Standard hobby servos are screwed into the folded sheet links of a small robot arm. Behind each mounting ear there is no room to hold a nut with a spanner. Something has to take the screws there.

- Each ear has two screws, 10 mm apart. Their line runs 4 mm from the servo's case.
- Ear and sheet together are 4.0 mm thick. The screws are M3 x 8, put in from the far side.
- The ear is 19 mm wide and stands out 7 mm from the case.
- At the strongest joint, 2.35 N m of stall torque puts about 24 N across each screw.
- The arm moves and shakes, and servos are replaced in the field.
- Two per servo, three servos per robot: 36 a year.

Two loose nuts would spin and drop into the link. One plate with both threads can't turn, because each screw holds it for the other, and a finger is enough to place it.

I laser-cut it from 5052 sheet of 3.42 mm, then drill and tap it. Of the 8 mm screw, 4 mm is left after ear and sheet, so it passes right through the plate with half a millimetre to spare. That gives nearly seven turns of M3. A plain thread can shake loose, so a drop of removable thread-locking compound goes into each of the plate's threads, and a fresh one whenever a servo is replaced. Keep it off the servo's case, as it can crack the plastic.

The plate is 7 mm wide, so its edge stays 0.5 mm off the servo's case. At 17 mm long it lies within the ear's 19 mm and leaves 2 mm of metal beyond each thread. The corners are rounded to 1.5 mm. The threads are plugged while the plate is anodised, so that they keep their size.

The model, in FreeCAD:

```python
"""Nut plate. Takes both screws of a servo's ear, where no spanner has room."""

import FreeCAD as App
import Part
from FreeCAD import Vector

NUT_PLATE = (7, 17, 3.42)
hole_pitch = (48, 10)  # standard hobby servo

length, width, height = NUT_PLATE
plate = Part.makeBox(length, width, height, Vector(-length / 2, -width / 2, 0))
corners = [e for e in plate.Edges if abs(e.CenterOfMass.z - height / 2) < 1e-6]
plate = plate.makeFillet(1.5, corners)

for j in (-1, 1):
    hole = Part.makeCylinder(1.5, height + 2, Vector(0, j * hole_pitch[1] / 2, -1))  # M3
    plate = plate.cut(hole)

result = plate
Part.show(result)
```
